Each end cap of a cylindrical fuse, 22.2 mm in diameter and 16 mm long, is gripped by one of these, which passes 63 A into a copper bar 9 mm wide and 2 mm thick joined to the inside of its base. The same part serves two positions. At one end the cap enters crosswise, its axis 13.8 mm from the inside of the base; at the other it swings in past one side edge of the jaws and comes to stand end-on, 4 mm from the base, its axis 3.6 mm from the middle of their width toward that edge. A separate steel spring outside is to press each jaw with about 23 N, 12.5 mm from the base. The housing leaves 31 mm of width. Fuses are changed by hand, contacts may reach 105 °C, cost matters, and 200,000 are needed a year.

Since a steel spring supplies the force, the clip only has to conduct and follow the cap. Plain half-hard copper does that cheaply. It is bent from one strip, 12 x 0.8 mm, and silver-plated so the contact stays good when warm.

Two jaws share the current: 31.5 A / 9.6 mm2 = 3.3 A/mm2. They are 21.7 mm apart at the narrowest, so a 22.2 mm cap spreads each by only 0.25 mm.

The gripping length runs from 7.5 to 15 mm above the base. That covers the crosswise cap's widest point at 13.8 mm, and the side of a cap standing end-on. The tips flare out by 1.2 mm to guide the crosswise cap in. The other cap comes in past the jaws' side edges, where its own roundness spreads them, and its widest line ends 6 - 3.6 = 2.4 mm inside those edges.

The base is about 24 mm wide inside, which leaves flat room for the bar, and its corners have an inside radius of 2.4 mm, three times the thickness.

The part in OpenSCAD (millimetres):

```openscad
// Fuse clip.

$fn = 96;

CLIP_W = 12;
CLIP_T = 0.8;
CLIP_LAND = [7.5, 15];
JAW_GAP = 21.7;

JAW_X = (JAW_GAP + CLIP_T) / 2;
CLIP_CORNERS = both_ways([
    [12.5, -CLIP_T / 2],
    [JAW_X + 0.2, CLIP_LAND[0]],
    [JAW_X, CLIP_LAND[1]],
    [JAW_X + 1.2, CLIP_LAND[1] + 1.5]
]);
CLIP_RADII = [1.6, 1.6, 2.4, 2.4, 1.6, 1.6];  // inside the bends

// Corners of a strip that is symmetric about x = 0, from those of its right half.
function both_ways(half) = concat(
    [for (i = [len(half) - 1 : -1 : 0]) [-half[i].x, half[i].y]],
    half
);

function heading(a, b) = atan2(b.y - a.y, b.x - a.x);
function normal(angle) = [-sin(angle), cos(angle)];

// Points of the centre line around the bend at p, each with its normal.
function bend(a, p, b, r) =
    let (
        u = (p - a) / norm(p - a),
        v = (b - p) / norm(b - p),
        start = heading(a, p),
        turn = atan2(cross(u, v), u * v),
        side = sign(turn),
        centre = p - u * r * tan(abs(turn) / 2) + side * r * normal(start),
        steps = ceil(abs(turn) / 360 * $fn)
    )
    [for (k = [0 : steps])
        let (n = normal(start + turn * k / steps))
        [centre - side * r * n, n]];

module strip(corners, radii, thickness, width) {
    last = len(corners) - 1;
    path = concat(
        [[corners[0], normal(heading(corners[0], corners[1]))]],
        [for (i = [1 : last - 1])
            each bend(corners[i - 1], corners[i], corners[i + 1],
                      radii[i - 1] + thickness / 2)],
        [[corners[last], normal(heading(corners[last - 1], corners[last]))]]
    );
    linear_extrude(height = width, center = true)
        polygon(concat(
            [for (s = path) s[0] - s[1] * thickness / 2],
            [for (i = [len(path) - 1 : -1 : 0]) path[i][0] + path[i][1] * thickness / 2]
        ));
}

strip(CLIP_CORNERS, CLIP_RADII, CLIP_T, CLIP_W);
```
